In a milling spindle, this bar joins disc springs at the rear to a clamping cone at the front and carries coolant to the tool. Distances are from the spindle's face, with no tool.
- Cone: 8 mm bore from 33.5, M10 x 1 thread from 42.5 to 54. A stop bush with the same thread follows, to 64.
- Shaft: 12.2 mm bore from 64 to 225, its mouth tapered from 12.9 mm over the first 1.2 mm to lead an O-ring back in. Disc springs with 12.2 mm bores follow, to 333.
- Spring nut: M10 x 1 from 344 to 356.5, adjustable by 1.5 mm. Union rotor behind it: M10 x 1 for 12 mm, then an 8 mm bore to 377.5.
- Moves forward 2 mm to clamp, 7 mm to release.
- Pull 2.1 kN; push on a stuck holder 6.28 - 0.85 - 2.6 = 2.8 kN.
- Coolant at 40 bar, kept from the discs. Released, cleaning air must leave just ahead of 64.
- 300 a year.

The bar is a pipe, a tie rod and an air valve in one. It is turned from 42CrMo4, drilled through at 4 mm, nitrided and ground to 12.1 mm, so that it slides in the shaft and guides the discs.

Both ends have M10 x 1 threads. The thread relief, 8.6 mm outside and 4 mm inside, is the weakest loaded section: 2,800 / 45.5 = 62 MPa on a stuck holder. Beyond each thread a plain pilot carries an O-ring. Its groove leaves a wall of only 1.2 mm, which will do there, since no pull passes it.

Two more O-rings sit 68.7 and 75.7 mm behind the face, with a 2.5 mm cross hole between them. With a tool clamped both are in the shaft's bore and shut the hole. After 7 mm of travel the front one stands 2.3 mm ahead of the bore, and air gets out. The rear one stays in and protects the discs.

The model, in build123d:

```python
"""Drawbar. Its z runs rearward from its front end, which lies 35 mm behind the spindle's face. Two O-rings keep coolant from the discs and shut its cross hole. Released, the front one leaves its bore, and air blows face and taper clean."""

from dataclasses import dataclass
from math import dist, radians, tan
from build123d import *

EDGE = 0.4  # chamfer on turned edges, unless a section sets its own; the drawbar's is 0.2
POINT = 140
LOOSE = 0.16
M10_FINE = (10, 1)
FLANGE_D = 190
CONE_Z = -1.5
CONE_L = 55.5
SHAFT_L = 344
DISCS = 60
DISC_PITCH = 1.8
STACK_Z = 225
DRAWBAR_Z = 35
DRAWBAR_D = 12.1
DRAWBAR_BORE = 4
BUSH_L = 10
PILOT_D, PILOT_L, PILOT_SEAL_AT, PILOT_GROOVE = 8, 9, 3, (6.4, 1.4)  # both ends of the drawbar, for an O-ring 6 x 1
VALVE_ROOT = 9.7
VALVE_SEALS = (68.7, 75.7)
VALVE_HOLE = 2.5
TARGET_T = 5
TARGET_STEP = 11
STROKE = 7
OVERTRAVEL = 0.5
SETTING = 1.5
BUSH_Z = CONE_Z + CONE_L
STOP_Z = BUSH_Z + BUSH_L
VALVE_Z = sum(VALVE_SEALS) / 2
TARGET_Z = STACK_Z + DISCS * DISC_PITCH
TARGET_END = SHAFT_L + STROKE + OVERTRAVEL + TARGET_T
DRAWBAR_L = TARGET_END + M10_FINE[0] + PILOT_L - DRAWBAR_Z


def steps(z, *lengths):
    """Corners (diameter, z) of a turned face, from (diameter, to z) or, for a cone, (diameter, diameter, to z)."""
    corners = []
    for *diameters, end in lengths:
        corners += [p for p in [(diameters[0], z), (diameters[-1], end)] if p not in corners[-1:]]
        z = end
    return corners


@dataclass
class Section:
    """A turned piece. Grooves (outside) and recesses (inside) are (root diameter, from z, to z)."""
    outside: list
    inside: list
    grooves: list = ()
    recesses: list = ()
    edge: float = EDGE

    def outline(self):
        """Corners (radius, z), with the square outer corners chamfered."""
        corners, outline = [(d / 2, z) for d, z in self.outside + self.inside[::-1]], []
        for a, b, c in zip(corners[-1:] + corners, corners, corners[1:] + corners[:1]):
            turn = ((b[0] - a[0]) * (c[1] - b[1]) - (b[1] - a[1]) * (c[0] - b[0])) / dist(a, b) / dist(b, c)
            if self.edge and b[0] and turn > 0.95 and min(dist(a, b), dist(b, c)) > 1.5 * self.edge:
                outline += [tuple(v + (w - v) * self.edge / dist(b, p) for v, w in zip(b, p)) for p in (a, c)]
            else:
                outline.append(b)
        return outline


@dataclass
class Holes:
    """Like holes. Each place has its origin in the mouth and its z along the drill."""
    name: str
    places: list
    d: float = 0
    depth: float = 0
    counterbore: tuple = ()  # diameter, depth
    thread: tuple = ()  # diameter, pitch, depth
    reamed: bool = False
    point: float = POINT


def radial(circle, angles, z):
    return [Rot(0, 0, a) * Pos(circle / 2, 0, z) * Rot(0, -90, 0) for a in angles]


def spun(corners):
    with BuildPart() as part:
        with BuildSketch(Plane.XZ):
            Polygon(*corners, align=None)
        revolve(axis=Axis.Z)
    return part.part


def tube(outside, bore, start, end):
    return spun([(bore / 2, start), (outside / 2, start), (outside / 2, end), (bore / 2, end)])


def turn(section):
    add(spun(section.outline()))
    for root, start, end in section.grooves:
        add(tube(FLANGE_D, root, start, end), mode=Mode.SUBTRACT)
    for root, start, end in section.recesses:
        add(tube(root, 0, start, end), mode=Mode.SUBTRACT)


def drill(table):
    for holes in table:
        cuts = [tube(size[0], 0, 0, size[-1]) for size in (holes.counterbore, holes.thread) if size]
        if holes.d:
            r = holes.d / 2
            cuts.append(spun([(0, 0), (r, 0), (r, holes.depth), (0, holes.depth + r / tan(radians(holes.point / 2)))]))
        for cut in cuts:
            with Locations(*holes.places):
                add(cut, mode=Mode.SUBTRACT)


DRAWBAR_STEPS = STOP_Z - DRAWBAR_Z, TARGET_Z + TARGET_STEP - SETTING - DRAWBAR_Z
PILOT_SEALS = PILOT_SEAL_AT, DRAWBAR_L - PILOT_SEAL_AT
DRAWBAR = Section(steps(0, (PILOT_D - LOOSE / 2, PILOT_L), (M10_FINE[0], DRAWBAR_STEPS[0]), (DRAWBAR_D, DRAWBAR_STEPS[1]),
                        (M10_FINE[0], DRAWBAR_L - PILOT_L), (PILOT_D - LOOSE / 2, DRAWBAR_L)),
                  steps(0, (DRAWBAR_BORE, DRAWBAR_L)),
                  [(8.6, DRAWBAR_STEPS[0] - 2, DRAWBAR_STEPS[0]), (8.6, DRAWBAR_STEPS[1], DRAWBAR_STEPS[1] + 2)]
                  + [(PILOT_GROOVE[0], z - PILOT_GROOVE[1] / 2, z + PILOT_GROOVE[1] / 2) for z in PILOT_SEALS]
                  + [(VALVE_ROOT, z - DRAWBAR_Z - half, z - DRAWBAR_Z + half) for z, half in zip((*VALVE_SEALS, VALVE_Z), (1, 1, 1.5))], edge=0.2)
DRAWBAR_CROSS = [Holes("Air cross hole", radial(DRAWBAR_D, [0], VALVE_Z - DRAWBAR_Z), VALVE_HOLE, DRAWBAR_D)]

with BuildPart() as bar:
    turn(DRAWBAR)
    drill(DRAWBAR_CROSS)

result = bar.part
```
